To restore a robot arm's zero position, a fitter drops a pin from the turning part into a small post on the fixed base. This part carries the post.
- It sits on a flat, machined face of the base. Datum: the post's axis, 70.5 mm from the swing axis; x runs square to the radius.
- In the base: M3 threads at x ±28 mm, and 3 mm dowels at x ±20 mm that stand 2.5 mm out.
- Post: shank 7 mm across and 4.5 mm long, a press fit.
- A stop dog sweeps past 7 mm above the base's face, so nothing but the post may reach that height.
- Only hand force on the pin. The part must return to the same place after removal.
- 300 needed each year, for dusty workshops.

The dog passes at 7 mm, so I make the plate 5 mm thick and sink the M3 heads flush, with 2 mm of metal under them. That leaves 2 mm to the dog and still holds the whole 4.5 mm shank.

A bar 72 x 12 mm covers both screws and both dowels. It is milled from 6061-T6. Hand force asks for nothing stronger.

The dowels, not the screws, fix the zero. One enters a round hole. The other enters a slot along the plate, so that it only stops rotation and small errors in spacing do no harm. Both are 3 mm deep for pins that stand out 2.5 mm. The post's hole is reamed right through at the centre.

The part in build123d (millimetres):

```python
"""Index plate."""

from build123d import *

CLEAR = {2.5: 2.9, 3: 3.4, 4: 4.5, 5: 5.5, 6: 6.6, 8: 9}
COUNTERBORE = {2.5: 5, 3: 6, 4: 8, 5: 9.5, 6: 10.5}
EDGE = 0.5
PIN_LEAD = 0.3
REAM_STOCK, REAM_ROOM = 0.2, 0.6
SMALL_DOWEL = 3
SLOT_PLAY = 2


def pair(x, y):
    return [(x, -y), (x, y)]


CENTRE = [(0, 0)]
INDEX_R, INDEX_L, INDEX_W, INDEX_T, INDEX_GRIP = 70.5, 72, 12, 5, 2
INDEX_SCREWS = pair(-INDEX_R, 28)
INDEX_DOWELS, INDEX_DOWEL_OUT = pair(-INDEX_R, 20), 2.5
POST_SHANK = 7


def above(z):
    return Plane.XY.offset(z)


def below(z):
    """An underside at z; spots on it keep their x and y."""
    return Plane(origin=(0, 0, z), z_dir=(0, 0, -1), x_dir=(1, 0, 0))


def places(face, spots):
    """Spots are (x, y) on an upper or lower face, or (x, y, z) for the side that `face` looks to."""
    if isinstance(face, Plane):
        return [Location(Plane(origin=(x, y, face.origin.Z), z_dir=face.z_dir)) for x, y in spots]
    return [Location(Plane(origin=spot, z_dir=face)) for spot in spots]


DOWNWARD = (Align.CENTER, Align.CENTER, Align.MAX)


def drilled(face, spots, d, depth):
    with Locations(*places(face, spots)):
        Cylinder(d / 2, depth, align=DOWNWARD, mode=Mode.SUBTRACT)


def countersunk(face, spots, d, size):
    with Locations(*places(face, spots)):
        Cone(d / 2, d / 2 + size, size, align=DOWNWARD, mode=Mode.SUBTRACT)


def reamed(face, spots, d, depth, tight=0):
    """`tight`: the undersize reamer of a dowel's pressed end."""
    drilled(face, spots, d - tight, depth)
    drilled(face, spots, d - REAM_STOCK, depth + REAM_ROOM)
    countersunk(face, spots, d - tight, PIN_LEAD)


def dowel_slot(spot, d, face=Plane.XY, rotation=90, play=SLOT_PLAY):
    """The second of two dowels, or a pin beside a pilot, only clocks its piece."""
    with BuildSketch(above(face.origin.Z)) as slot:
        with Locations(spot):
            SlotOverall(d + play, d, rotation=rotation)
    return slot.sketch


def hole_and_slot(face, spots, d, depth, rotation=90):
    """For the free ends of two dowels, in an upper or lower face."""
    reamed(face, spots[:1], d, depth)
    extrude(dowel_slot(spots[1], d, face, rotation), amount=-face.z_dir.Z * depth, mode=Mode.SUBTRACT)
    extrude(dowel_slot(spots[1], d + 2 * PIN_LEAD, face, rotation), amount=-face.z_dir.Z * PIN_LEAD, taper=45, mode=Mode.SUBTRACT)


def counterbored(face, spots, m, thick, grip):
    drilled(face, spots, CLEAR[m], thick)
    drilled(face, spots, COUNTERBORE[m], thick - grip)


def slab(outline, z0, z1, mode=Mode.ADD, taper=0):
    extrude(above(z0) * outline, amount=z1 - z0, dir=(0, 0, 1), taper=taper, mode=mode)


def break_edges(part):
    flats = part.faces().filter_by(Plane.XY).sort_by(Axis.Z)
    chamfer([*flats[0].outer_wire().edges(), *flats[-1].outer_wire().edges()], EDGE)


def index_plate_outline():
    with BuildSketch() as outline:
        RectangleRounded(INDEX_L, INDEX_W, 2)
    return outline.sketch


INDEX_HOLES, INDEX_PINS = ([(y, 0) for x, y in spots] for spots in (INDEX_SCREWS, INDEX_DOWELS))
INDEX_PIN_DEEP = INDEX_DOWEL_OUT + 0.5

with BuildPart() as plate:
    slab(index_plate_outline(), 0, INDEX_T)
    break_edges(plate)
    counterbored(above(INDEX_T), INDEX_HOLES, 3, INDEX_T, INDEX_GRIP)
    reamed(above(INDEX_T), CENTRE, POST_SHANK, INDEX_T)
    hole_and_slot(below(0), INDEX_PINS, SMALL_DOWEL, INDEX_PIN_DEEP, rotation=0)

result = plate.part
```
